We need 240,000 gears a year for the rotor drives of a small quadcopter. Each takes power from a motor's pinion and turns the rotor's shaft. Heights are in millimetres from the top face of the shaft's upper bearing.

- Pinion: brass, 11 teeth, module 0.3, 20°, profile shift +0.4, teeth thinned by 0.02, at 0.2 to 4.2. Centre distance 13.5; reduction 7.0 to 7.15.
- Shaft: 2.985 across, with two flats 2.6 apart from 0.3 upward.
- Bearing: inner ring 4 across, outer ring from 5.1; touch only the inner one.
- The rotor's hub begins at 5.15, and the gear needs some end float below it.
- A guard wall stands at 12.4 radius.
- 12 mN m at peak and 5,600 rpm at the rotor. Runs dry and open, outdoors.

Running dry against brass, and in damp air, points to acetal: it slides well and hardly swells. Moulding gives teeth, hub and flats in one shot.

With 78 teeth the ratio is 7.09. The plain centre distance would be 13.35 mm; the pinion's shift and one of 0.2 modules here fill out the remaining 0.15 mm. The gear's teeth are thinned by 0.04 mm, which with the pinion's leaves about 0.04 mm of backlash. The tips come to 24.1 mm across, 0.3 mm inside the guard wall. Peak tooth force is 12 N mm / 11.7 mm = 1.0 N, so a 1.9 mm face is ample.

Six spokes keep the gear light. They deepen from 1.2 mm at the rim to the full face at the hub. The hub is 4.6 mm tall, for length on the flats, and leaves 0.25 mm of float under the rotor. Its foot narrows to 4.4 mm, clear of the outer ring. Two pockets in the top, 0.4 mm deep, hide the gate's mark from the rotor.

CAD program (CadQuery, mm):

```python
"""Spur gear. Z points up, toward the rotor; the top face of the upper bearing lies at z = 27.6 (POD_FLOOR)."""

import math
import cadquery as cq

POD_FLOOR = 27.6
MODULE = 0.3
GEAR_TEETH = 78
BACKLASH = 0.04
GEAR_SHIFT = 0.2  # with the pinion's shift, fills out the centre distance
BEARING_BORE = 3
JOURNAL_PLAY = 0.015  # the shaft slides through its bearings, so that no push goes through the balls
SHAFT_D = BEARING_BORE - JOURNAL_PLAY
SHAFT_FLATS = 2.6
DRIVE_PLAY = 0.04
END_PLAY = 0.3
GATE_POCKET = 0.4
GEAR_Z, GEAR_RIM, GEAR_FACE, GEAR_HUB_D, GEAR_TOP = POD_FLOOR + END_PLAY, 28.4, 1.9, 5.2, 32.5
SPOKES, SPOKE_W, SPOKE_T = 6, 2, 1.2  # they deepen toward the hub


def turned(*corners):
    """A half section (r, z) revolved about Z."""
    return cq.Workplane("XZ").polyline(corners).close().revolve(360, (0, 0, 0), (0, 1, 0))


def teeth(count, shift, backlash):
    """An involute gear outline with a tooth on +x."""
    pitch, pressure = MODULE * count / 2, math.radians(20)
    base, tip, root = pitch * math.cos(pressure), pitch + MODULE * (1 + shift), pitch - MODULE * (1.25 - shift)
    thick = MODULE * (math.pi / 2 + 2 * shift * math.tan(pressure)) - backlash

    def involute(a):
        return math.tan(a) - a

    def at(r, side, k):
        half = thick / (2 * pitch) + involute(pressure) - involute(math.acos(base / r))
        angle = side * half + 2 * math.pi * k / count
        return r * math.cos(angle), r * math.sin(angle)

    middle = (root + tip) / 2
    outline = cq.Workplane("XY", origin=(0, 0, GEAR_RIM)).moveTo(*at(root, -1, 0))
    for k in range(count):
        if k:
            outline = outline.lineTo(*at(root, -1, k))
        outline = (
            outline.threePointArc(at(middle, -1, k), at(tip, -1, k))
            .lineTo(*at(tip, 1, k))
            .threePointArc(at(middle, 1, k), at(root, 1, k))
        )
    return outline.close()


rim = MODULE * GEAR_TEETH / 2 - 1.6
top = GEAR_RIM + GEAR_FACE

gear = teeth(GEAR_TEETH, GEAR_SHIFT, BACKLASH).extrude(GEAR_FACE)
gear = gear.cut(turned((GEAR_HUB_D / 2 + 0.6, top), (rim - 0.06, GEAR_RIM + SPOKE_T), (rim, top)))

windows = (
    cq.Sketch()
    .circle(rim - 0.6)
    .circle(GEAR_HUB_D / 2 + 1, mode="s")
    .parray(rim / 2, 0, 360, SPOKES)
    .rect(rim, SPOKE_W, mode="s")
    .reset()
    .vertices()
    .fillet(0.8)
    .reset()
)
gear = gear.cut(cq.Workplane("XY", origin=(0, 0, GEAR_RIM)).placeSketch(windows).extrude(GEAR_FACE))

# the nose stands over the bearing's inner ring only
gear = gear.union(
    turned((0, GEAR_Z), (2.2, GEAR_Z), (GEAR_HUB_D / 2, GEAR_RIM), (GEAR_HUB_D / 2 - 0.08, GEAR_TOP), (0, GEAR_TOP))
)

# a circle with two flats
flatted = (
    cq.Sketch()
    .circle((SHAFT_D + DRIVE_PLAY) / 2)
    .rect(2 * SHAFT_D, SHAFT_FLATS + DRIVE_PLAY, mode="i")
)
gear = gear.cut(cq.Workplane("XY", origin=(0, 0, GEAR_Z)).placeSketch(flatted).extrude(GEAR_TOP - GEAR_Z))

# pockets that keep the gate's mark off the rotor
gear = (
    gear.copyWorkplane(cq.Workplane("XY", origin=(0, 0, GEAR_TOP)))
    .pushPoints([(0, -GEAR_HUB_D / 2), (0, GEAR_HUB_D / 2)])
    .rect(1.4, 3.2)
    .cutBlind(-GATE_POCKET, taper=10)
)

result = gear
```
